A red laser beam, 650 nm and 1 mW, leaves the head of a cat toy through this part, which should look black and glossy from outside, hide what is behind it and not smear the dot. It completes the head's skin, an egg 86 mm long (y), 78 wide (x) and 57.5 high, with superellipse exponents of 2.35 lengthwise and 2.2 across, 10% slimmer at the +y end and 10% fuller at the other, its +y end tipped down 11°; from the egg's centre, the part covers all that lies beyond a plane through y = 9.5, z = 2.5 mm whose normal points to +y and 31° up. The head is moulded in halves that draw along x, so the edge of its rebate has draft: it is a flat cone about that normal, 1.9° off the plane, 1 mm beyond it in the middle and level with it 30 mm out. The rebate is 1.26 mm deep with a ledge at least 2.4 mm wide for bonding, the beam arrives 8 to 42° below level, and 60,000 are needed a year for indoor use.

The beam has to pass and the eye must not, so the material is polycarbonate with a deep tint that lets red through. ABS in black would match the gloss but stop the beam.

It is injection moulded as a plain shell, 1.2 mm thick everywhere. Equal thickness keeps the two faces parallel, so the shell hardly bends the beam, and with no ribs or pegs behind it there is nothing to sink or show. The adhesive on the ledge does all the holding.

In the 1.26 mm rebate, 1.2 mm leaves 0.06 mm for adhesive and brings the outside flush. The edge stands back by the same 0.06 mm. It leans slightly off the plane, to follow the draft of the rebate's edge. The gate sits at one side of the rim, so that no weld line crosses the beam, and the tool is polished.

The model, in build123d:

```python
"""Window. Deeply tinted; it looks black and passes the red beam. The egg's centre lies at y = -19, z = 197.5."""

import functools
import math
from build123d import *

HEAD_Y, HEAD_Z, HEAD_TILT = -19, 197.5, -11
HEAD_WIDTH, HEAD_LENGTH, HEAD_HEIGHT = 78, 86, 57.5
HEAD_TAPER, HEAD_FULL_ACROSS, HEAD_FULL_ALONG = 0.1, 2.2, 2.35
PANEL_WALL = 1.2
PANEL_GAP = 0.06
WINDOW_Y, WINDOW_Z, WINDOW_LEAN = -9.5, 200, 31
HEAD_PLACE = Pos(0, HEAD_Y, HEAD_Z) * Rot(HEAD_TILT, 0, 0)
WINDOW_PLACE = Pos(0, WINDOW_Y, WINDOW_Z) * Rot(WINDOW_LEAN, 0, 0)


def egg_point(along, around, depth):
    def on(a, b):
        end = (abs(math.cos(a)) ** HEAD_FULL_ALONG + abs(math.sin(a)) ** HEAD_FULL_ALONG) ** (-1 / HEAD_FULL_ALONG)
        side = (abs(math.cos(b)) ** HEAD_FULL_ACROSS + abs(math.sin(b)) ** HEAD_FULL_ACROSS) ** (-1 / HEAD_FULL_ACROSS)
        y = -end * math.cos(a)
        r = end * math.sin(a) * side * (1 - HEAD_TAPER * y)
        return Vector(-r * math.cos(b) * HEAD_WIDTH, y * HEAD_LENGTH, r * math.sin(b) * HEAD_HEIGHT) / 2
    if along in (0, math.pi):
        return Vector(0, (depth - HEAD_LENGTH / 2) * math.cos(along), 0)
    p, step = on(along, around), 1e-4
    return p - (on(along, around + step) - p).cross(on(along + step, around) - p).normalized() * depth


@functools.cache
def egg(depth=0):
    """The head's surface, so far below the outside."""
    rings = [Wire([Edge.make_spline([egg_point(math.pi * i / 24, math.pi * k / 12, depth) for k in range(24)], periodic=True, parameters=list(range(25)))]) for i in range(1, 24)]
    tips = [Vertex(*egg_point(along, 0, depth)) for along in (0, math.pi)]
    return Solid.make_loft([tips[0], *rings, tips[1]]).moved(HEAD_PLACE)


@functools.cache
def window_cone(inset=0):
    """All that lies on the window's side of its edge: a plane, but for the draft."""
    with BuildPart() as cone:
        with BuildSketch(Plane.YZ):
            Polygon((inset + 1, 0), (inset - 4, 150), (200, 150), (200, 0), align=None)
        revolve(axis=Axis.Y)
    return cone.part.moved(WINDOW_PLACE * Rot(0, -90, 0))


with BuildPart() as window:
    add(egg())
    add(window_cone(PANEL_GAP), mode=Mode.INTERSECT)
    add(egg(PANEL_WALL), mode=Mode.SUBTRACT)

result = window.part
```
